An upright shaft carries one powered door leaf of a delivery robot. Heights are from the top of the lower deck. The lower plain bush has an 8 mm bore, and its flange ends at 1 mm; the shaft may reach 4 mm below the deck. The upper bush, also 8 mm, fills 271.5 to 277 mm and is put in from above once the leaf hangs. A 4 mm lever with a 6.1 mm square hole has its underside at 277.5 mm and is held by a washer and an M3 x 6 screw; it brings up to 3.5 N m. Two arms and a stop tail with 12.2 mm holes are welded on between the bushes. Leaning on the open leaf puts 10 N m between arms and tail. That makes 6,000 shafts a year.

The welded parts ask for 12 mm and the bushes for 8 mm, so I turn journals of 7.9 mm on 12 mm bright bar. The lower shoulder stands on the bush's flange and carries the leaf. The upper one stops 0.8 mm below its bush, so the shaft can't bind between the decks. The lower journal is only 5 mm long, and a small lift is enough to hang the leaf.

S235 welds easily and is strong enough. The lean twists the 12 mm bar with 10,000 x 16 / (π x 12³) = 29 MPa.

The top is milled to a 6 mm square, so the lever can't slip round; 3.5 N m gives it about 80 MPa in shear. The square ends 0.2 mm below the lever's top, so the washer clamps the lever and not the shaft. The M3 thread is 7 mm deep. Zinc plating follows the welding.

The part in build123d (millimetres):

```python
"""Hinge shaft. Its foot is at z = 0, 4 mm below the lower deck's top. The lever sits on its square"""

from build123d import *

LIDAR_DECK_Z = 214
LIDAR_DECK_T = 4
LIDAR_DECK_TOP = LIDAR_DECK_Z + LIDAR_DECK_T
HINGE_BUSH = (8, 10, 5.5, 15)
BUSH_FLANGE = 1
POST = (50, 30, 48)
SHEET_T = 2
FLOOR_DECK_Z, DRIVE_DECK_Z = LIDAR_DECK_TOP + POST[2], 542
FLOOR_DECK_TOP, DRIVE_DECK_TOP = FLOOR_DECK_Z + SHEET_T, DRIVE_DECK_Z + SHEET_T
SHAFT_D = 12
JOURNAL_D = 8
SHAFT_SQUARE = 6
LEVER_T = 4
LEVER_Z = DRIVE_DECK_TOP + 1.5


def turned(profile, axis=Axis.Z):
    """A solid of revolution; the profile's points are (radius, z), or (x, z) about the x axis."""
    with BuildPart() as solid:
        with BuildSketch(Plane.XZ):
            Polygon(*profile, align=None)
        revolve(axis=axis)
    return solid.part


SHAFT_Z = FLOOR_DECK_Z - 2
SHAFT_STEPS = [z - SHAFT_Z for z in (FLOOR_DECK_TOP + BUSH_FLANGE, DRIVE_DECK_TOP + BUSH_FLANGE - HINGE_BUSH[2] - 0.8, LEVER_Z, LEVER_Z + LEVER_T - 0.2)]
JOURNAL, SHAFT_CHAMFER, SHAFT_THREAD = JOURNAL_D - 0.1, 1, (7, 9)  # the thread: tapped, drilled

foot, head, seat, top = SHAFT_STEPS
j, r, tapped, drilled = JOURNAL / 2, SHAFT_D / 2, top - SHAFT_THREAD[0], top - SHAFT_THREAD[1]
with BuildPart() as shaft:
    add(turned([(0, 0), (j - 0.5, 0), (j, 0.5), (j, foot), (r, foot), (r, head), (j, head), (j, top - SHAFT_CHAMFER), (j - SHAFT_CHAMFER, top), (1.5, top), (1.5, tapped), (1.25, tapped), (1.25, drilled), (0, drilled - 0.75)]))
    with BuildSketch(Plane.XY.offset(seat)):
        Circle(r)
        Rectangle(SHAFT_SQUARE, SHAFT_SQUARE, mode=Mode.SUBTRACT)
    extrude(amount=LEVER_T, mode=Mode.SUBTRACT)

result = shaft.part
```
